Objects slip on a bare plastic palm, so this prosthetic hand needs a soft gripping skin, replaceable in a workshop; 200 are needed each year. Measured from the middle of the wrist plate's underside (y to the palm, z to the fingers), it covers z = 2.3 to the knuckle bar, whose seam slants from z = 76 at the little finger to 88 at the index finger. The rigid palm lies 1.2 mm below the finished surface, and so does the back shell below z = 16. Above that, the back shell is itself the finished surface and ends at y = -8. There, between z = 18 and 68, a gap 1.2 mm wide between the two shells is free to hold the skin's side edges. A separate bellows is bonded in round the thumb's root, and the finger drives need the knuckle edge open. Grips press with up to about 100 N. Expect sweat, sunlight and daily rubbing.

EPDM stands sweat and sunlight and stretches enough to be drawn over the hand. I press it between two mould halves round a core shaped like the palm, and peel it off.

- The wall is 1.2 mm, which fills the step over the rigid palm and ends flush with the back shell.
- Up to z = 16 it also runs round the back as a cuff, so the wrist end can't lift. Above that it is open at the back.
- Each side edge turns inward as a lip 1.5 mm thick. The 1.2 mm gap squeezes it by a fifth and keeps the edge from rolling up under a sliding grip. The lips end at z = 68. Above that, and along the knuckles, only glue on the rigid palm holds the edge down, so the cover must be glued there; a workshop peels it off to replace it.
- Four long and two short ribs cross the palm. They are 3 mm wide and 0.5 mm high, at 6.2 mm pitch along the hand (5.5 mm for the short pair), and give an object edges to catch on.
- The thumb's opening has the bellows' own outline, which gives the bond a close fit.

The part in build123d (millimetres):

```python
"""Palm cover."""

import cmath
import math
from bisect import bisect
from functools import cache
from itertools import accumulate
from build123d import *

SHORT, MEDIUM, LONG = 36, 40, 44
PHALANX, SMALL_PHALANX = 21, 12
HALF_SHUT, SHUT = 42, 97
FINGERS = {
    "index": ((24, -10.5, 100), 0, SHORT, PHALANX, HALF_SHUT),
    "middle": ((3, -12, 101), 2, LONG, PHALANX, HALF_SHUT),
    "ring": ((-18, -10.5, 97.5), 5, MEDIUM, PHALANX, SHUT),
    "little": ((-38.5, -6, 90), 10.5, SHORT, SMALL_PHALANX, SHUT),
}
LEDGE_TOP = -15
SHELF_FACE = 5
STATION_EDGES = (40, 13.5, -7.5, -26.4, -55)
BAR_Z, BAR_SLOPE = 83.3, 0.147  # the slanting seam between knuckle bar and back shell
SWING_AT = (13, 14)
ROOT = -20 + 15j
THUMB_LEAN = 23
PALM = [
    (1, -25, 25, -24, 24, 2.3, 0, 0),
    (10, -32, 30.5, -24.5, 24, 2.7, 0.0005, 0),
    (22, -38.5, 34.5, -25, 21, 3.3, 0.0015, 0.01),
    (40, -42.5, 36, -26, 14, 3.8, 0.0025, 0.05),
    (60, -46.5, 36, -26.5, 10.2, 4.2, 0.003, 0.1),
    (70, -48, 36, -25.8, 9.5, 4.3, 0.0033, 0.125),
    (BAR_Z + 1, -49, 35.5, -20.6, 8.8, 4.5, 0.0036, BAR_SLOPE),
]
COVER_WALL = 1.2
PALM_WALL = 1.2
SEAM_Y = -8
SHELL_Z = 2.3
CUFF_Z = 16
BELLOWS_CUFF = 38
COVER_LIP = 1.5
LIP_TOP = 68
GRIP_RIB_W = 3
GRIP_RIB_PITCH = 6.2
GRIP_RIB_H = 0.5
BELLOWS_FOLDS = (0, 0, 0, 0, 0, 1.6, -1.6, -1.6, 1.8, 1.8, -1.8, -1.8, 1.8, 1.8, -1.6, -1.6, 1.2, -1.2, -1.2, 1.2, -0.8, -0.8, 1, -0.3, -0.3, 0.9, 0, 0)  # deep at the root, and a bead at the cuff


def yz(point):
    return point.real, point.imag


def flexed(point, angle):
    """A linkage point turned toward the palm."""
    return point * cmath.rect(1, -math.radians(angle))


def station(name):
    return Pos(FINGERS[name][0]) * Rot(0, -FINGERS[name][1], 0)


BAR_SEAM = Plane((0, 0, BAR_Z), z_dir=(-BAR_SLOPE, 0, 1))


def block(x0, x1, y0, y1, z0, z1):
    return Solid.make_box(x1 - x0, y1 - y0, z1 - z0, Plane((x0, y0, z0)))


def oval(a, b, fullness, count=28):
    """Evenly spaced points round a section: fullness 2 is an ellipse, 6 nearly square."""
    power = lambda v: math.copysign(abs(v) ** (2 / fullness), v)
    fine = [complex(a * power(math.cos(t)), b * power(math.sin(t))) for t in (math.radians(235 + k / 2) for k in range(721))]
    run = [0, *accumulate(abs(q - p) for p, q in zip(fine, fine[1:]))]
    spots = [(bisect(run, s) - 1, s) for s in (run[-1] * k / count for k in range(count))]
    return [yz(fine[i] + (fine[i + 1] - fine[i]) * (s - run[i]) / (run[i + 1] - run[i])) for i, s in spots]


def closed_curve(points):
    """A smooth closed curve in four quarters."""
    points, n = [Vector(p) for p in points] * 2, len(points) // 4
    heading = lambda k: ((points[k + 1] - points[k - 1]) * 8 - points[k + 2] + points[k - 2]) / 12
    return Wire([Edge.make_spline(points[k:k + n + 1], [heading(k), heading(k + n)], parameters=list(range(n + 1)), scale=False) for k in range(0, 4 * n, n)])


def faired(rows, count):
    """Rows at even steps, on curves that pass through the given ones and never overshoot them."""
    steps = [math.hypot(b[0] - a[0], max(abs(v - u) for u, v in zip(a[1:5], b[1:5]))) for a, b in zip(rows, rows[1:])]
    rates = [[(v - u) / h for u, v in zip(a, b)] for a, b, h in zip(rows, rows[1:], steps)]
    slopes = [rates[0], *([2 * p * q / (p + q) if p * q > 0 else 0 for p, q in zip(a, b)] for a, b in zip(rates, rates[1:])), rates[-1]]
    run, out = [0, *accumulate(steps)], []
    for s in (run[-1] * i / (count - 1) for i in range(count)):
        k = min(bisect(run, s), len(steps)) - 1
        t, h = (s - run[k]) / steps[k], steps[k]
        out.append([(1 + 2 * t) * (1 - t) ** 2 * a + t * (1 - t) ** 2 * h * p + t * t * (3 - 2 * t) * b + t * t * (t - 1) * h * q
                    for a, b, p, q in zip(rows[k], rows[k + 1], slopes[k], slopes[k + 1])])
    return out


def section(z, x0, x1, y0, y1, fullness=2, arch=0, slant=0):
    points = [(u + (x0 + x1) / 2, v + (y0 + y1) / 2) for u, v in oval((x1 - x0) / 2, (y1 - y0) / 2, fullness)]
    return closed_curve([(x, y + arch * (x - 2) ** 2, z + slant * x) for x, y in points])


def skin(rows, wall=0, count=18):
    """A smooth body along z through rows (z, x0, x1, y0, y1, ...); with a wall, the room inside it."""
    rows, sections = faired(rows, count), []
    for k, row in enumerate(rows):
        a, b = rows[max(k - 1, 0)], rows[min(k + 1, count - 1)]
        sides = [row[i] + wall * min(math.hypot(1, (b[i] - a[i]) / (b[0] - a[0])), 2.2) * (1 if i % 2 else -1) for i in range(1, 5)]
        sections.append(section(row[0], *sides, *row[5:]))
    return Solid.make_loft(sections)


def stepped(y0, y1, z0, z1, reach=30):
    """One block at each finger's station, side by side across the palm; the outer two end at reach from their finger."""
    blocks = []
    for k, name in enumerate(FINGERS):
        own = station(name) * block(-reach if name == "little" else -30, reach if name == "index" else 30, y0, y1, z0, z1)
        blocks += (own & block(STATION_EDGES[k + 1], STATION_EDGES[k], -60, 60, 0, 160)).solids()
    return blocks


@cache
def palm_skin(wall=0):
    return skin(PALM, wall, 14)


@cache
def bellows_skin(wall=0):
    """The thumb's gaiter. Rows: y, z on the web side, y, z on the outer side, half width, shift outward; the last two lie on the thumb's body."""
    on_thumb = lambda p: (SWING_AT[1] - (q := ROOT + flexed(p, -THUMB_LEAN)).real, q.imag)
    cuff = [(*on_thumb(complex(17.5, z)), *on_thumb(complex(-11, z)), 12.6, 0) for z in (BELLOWS_CUFF - 4, BELLOWS_CUFF + 1)]
    rows = faired([(1, 64, 8, 7, 16, 0), (11, 61.5, 20, 5, 20.5, 1.5), (17, 56, 32, 4, 19, 1), (21.5, 52, 42, 7.5, 17, 0.5), (25, 50.5, 49, 16, 15, 0), (28.3, 51, 54.5, 28, 14, 0), *cuff],
                  len(BELLOWS_FOLDS))
    sections = []
    for k, fold in enumerate(BELLOWS_FOLDS):
        before, after = max(k - 1, 0), min(k + 1, len(rows) - 1)
        flank = wall * (BELLOWS_FOLDS[after] - BELLOWS_FOLDS[before]) / 32  # keeps the wall on the folds' flanks
        web_y, web_z, out_y, out_z, half, shift = (v + flank * (b - a) for v, a, b in zip(rows[k], rows[before], rows[after]))
        web, out = Vector(SWING_AT[0] + shift, web_y, web_z), Vector(SWING_AT[0] + shift, out_y, out_z)
        outward = (out - web).normalized()
        out += outward * fold * min(k / len(rows), 0.7)
        web += outward * (wall * max(0, 1 - 1.5 * k / len(rows)) - 0.25 * fold)
        reach = (web - out).length / 2 - wall
        points = [(u * (1 + fold / (half - wall) * min(1, 1.1 - 0.6 * v / reach)), v) for u, v in oval(half - wall, reach, 2.5, 16)]  # the folds run out toward the web
        sections.append(closed_curve([(web + out) / 2 + Vector(u, 0, 0) - outward * v for u, v in points]))
    return Solid.make_loft(sections, ruled=True)


LIP_SEAT = block(-60, 60, SEAM_Y, SEAM_Y + COVER_LIP, CUFF_Z + 2, LIP_TOP)


def cover_lips():
    """The cover's side edges turn inward and are pinched between the two shells."""
    with BuildPart() as lips:
        add(LIP_SEAT)
        add(palm_skin(COVER_WALL + PALM_WALL), mode=Mode.SUBTRACT)
    return lips.part


def cover_blank():
    """The cover before it is hollowed: with four long and two short grip ribs, and open at the back, the wrist, the knuckles and the thumb."""
    with BuildPart() as ribs:
        with BuildSketch(Plane.XZ):
            with Locations(*[(0, -GRIP_RIB_PITCH * k) for k in range(4)]):
                SlotArc(Edge.make_three_point_arc((-52, 59.5), (-5, 74), (40, 77)), GRIP_RIB_W)
            with Locations(*[(-2.5 * k, -GRIP_RIB_PITCH * k) for k in range(2)]):
                SlotArc(Edge.make_line((-50, 34.5), (0, 49.5)), GRIP_RIB_W)
        extrude(amount=-30)
        add(palm_skin(-GRIP_RIB_H), mode=Mode.INTERSECT)
    with BuildPart() as blank:
        add([palm_skin(), ribs.part])
        for opening in (bellows_skin(), block(-60, 60, -40, SEAM_Y, CUFF_Z, 110), block(-40, 40, -40, 40, -2, SHELL_Z), *stepped(SHELF_FACE + 1, 30, LEDGE_TOP, 0, 10)):
            add(opening, mode=Mode.SUBTRACT)
        split(bisect_by=BAR_SEAM.offset(-0.15), keep=Keep.BOTTOM)
    return blank.part


def cover_room():
    with BuildPart() as room:
        add(palm_skin(COVER_WALL))
        add(cover_lips(), mode=Mode.SUBTRACT)
    return room.part


with BuildPart() as cover:
    add(cover_blank())
    add(cover_room(), mode=Mode.SUBTRACT)

result = cover.part
```
